A child switches a pocket toy on with a fingernail, through an opening in the cover on top of its head. Design the cap between the finger and the slide switch.

- Datum: the underside of the cover's collar round the opening, z up.
- Opening: 6.2 mm along the travel, 3.6 mm across, narrowing slightly upward.
- The cover's outer surface lies about 4.8 mm above the datum. It falls by 0.25 per mm along the travel and 0.36 per mm across.
- Switch: body top at z = −1.6; square knob of 1.5 mm, its top at z = 1.4; travel 2 mm between its own stops.
- The cover must never press on the switch or stop it short.
- The cap cannot come out through the opening, and the opening stays covered at both ends of the travel.
- It is laid in from below before the switch goes on.
- Dry, indoor use; 200,000 a year.

The cap only carries a finger's push to the knob, so a small ABS moulding does. The switch's own stops must end the travel. The cap's neck is therefore about 3.2 mm long in an opening of 5.8 mm, 0.4 mm less than the brief's: after 2 mm of travel some 0.3 mm is left at each end.

Under the neck lies a flange of 8.2 × 5.2 × 1 mm. It is 2.4 mm longer than the opening, so with the cap centred on the knob it overlaps the edge by 0.2 mm at either end of the travel, and 0.8 mm wider on each side, so the cap cannot be pulled out. It has 0.3 mm of play below the collar and as much above the switch.

The knob enters a 1.65 mm square socket, 3 mm deep, which leaves 0.3 mm over its top. Pressed down, the cap thus lands on the switch's body as well as on its knob.

The socket also leaves the knob 0.075 mm of play each way. A cap pushed to the end runs that much further than the knob. In an opening of 6.2 mm the flange would end just at the edge, and would then bare a slit of about 0.08 mm. A longer flange does not fit: at the outer end of the travel the toy's shell stands only 0.2 mm beyond it. The cover's designer is therefore asked to shorten this opening to 5.8 mm, by 0.2 mm at each end, and the cap is drawn to suit. Of the flange's 0.2 mm of overlap the play takes 0.075 mm, so the opening stays covered.

The top follows the slope of the cover, about flush, with two grooves 0.6 mm wide and 0.3 mm deep for the nail. The grooves are cut straight down, the way the mould opens, with about 3° of draft on each wall. Cut square to the slope they would lean by 14°, and the uphill wall of each would overhang by about 0.08 mm and catch in the mould. The mould parts under the flange, which hides the gate.

The model, in build123d:

```python
"""Slider. z = 0 is the top of its flange, 0.3 below the underside of the cover's collar; x runs along the travel."""

from build123d import *

RIB_DRAFT = 0.6
GROOVE_DRAFT = 3
CONTROL_W = 5.8  # asked of the cover's designer, in place of 6.2
CONTROL_L = 3.6
COLLAR_Z, CAP_TOP, CAP_FLANGE, CAP_SLOPE = 78, 82.6, 1.0, (0.25, 0.36)
SLIDE_TRAVEL = 2
CAP_PLAY = 0.3  # over the flanges and at both ends of the slider, so that the cover never presses or stops the switch
FLANGE_OVERLAP = 0.2  # past the opening at either end of the travel; the knob's play in its socket takes 0.075 of it
CAP_Z = COLLAR_Z - CAP_PLAY
KNOB = 1.5
KNOB_H = 3


def cap_top(hand, rise):
    """The slope of the head over a control, in the cap's own frame."""
    return Plane((0, 0, CAP_TOP - CAP_Z + rise), (1, 0, -hand * CAP_SLOPE[0]), (hand * CAP_SLOPE[0], CAP_SLOPE[1], 1))


length = CONTROL_W - SLIDE_TRAVEL - 2 * CAP_PLAY
with BuildPart() as part:
    with BuildSketch(Plane.XY.offset(8)):
        RectangleRounded(length - 0.15, CONTROL_L - 0.55, 0.5)
    extrude(amount=-8, taper=-RIB_DRAFT)
    split(bisect_by=cap_top(1, 0.2), keep=Keep.BOTTOM)
    with BuildSketch(cap_top(1, 0.2)):  # grooves for a fingernail
        with GridLocations(1.4, 0, 2, 1):
            Rectangle(0.6, 2 * CONTROL_L)
    extrude(amount=0.3, dir=(0, 0, -1), taper=GROOVE_DRAFT, mode=Mode.SUBTRACT)  # straight down, as the mould opens
    with BuildSketch():
        RectangleRounded(CONTROL_W + SLIDE_TRAVEL + 2 * FLANGE_OVERLAP, CONTROL_L + 1.6, 1)
    extrude(amount=-CAP_FLANGE)
    with BuildSketch(Plane.XY.offset(-CAP_FLANGE)):
        Rectangle(KNOB + 0.15, KNOB + 0.15)
    extrude(amount=KNOB_H, mode=Mode.SUBTRACT)

result = part.part
```
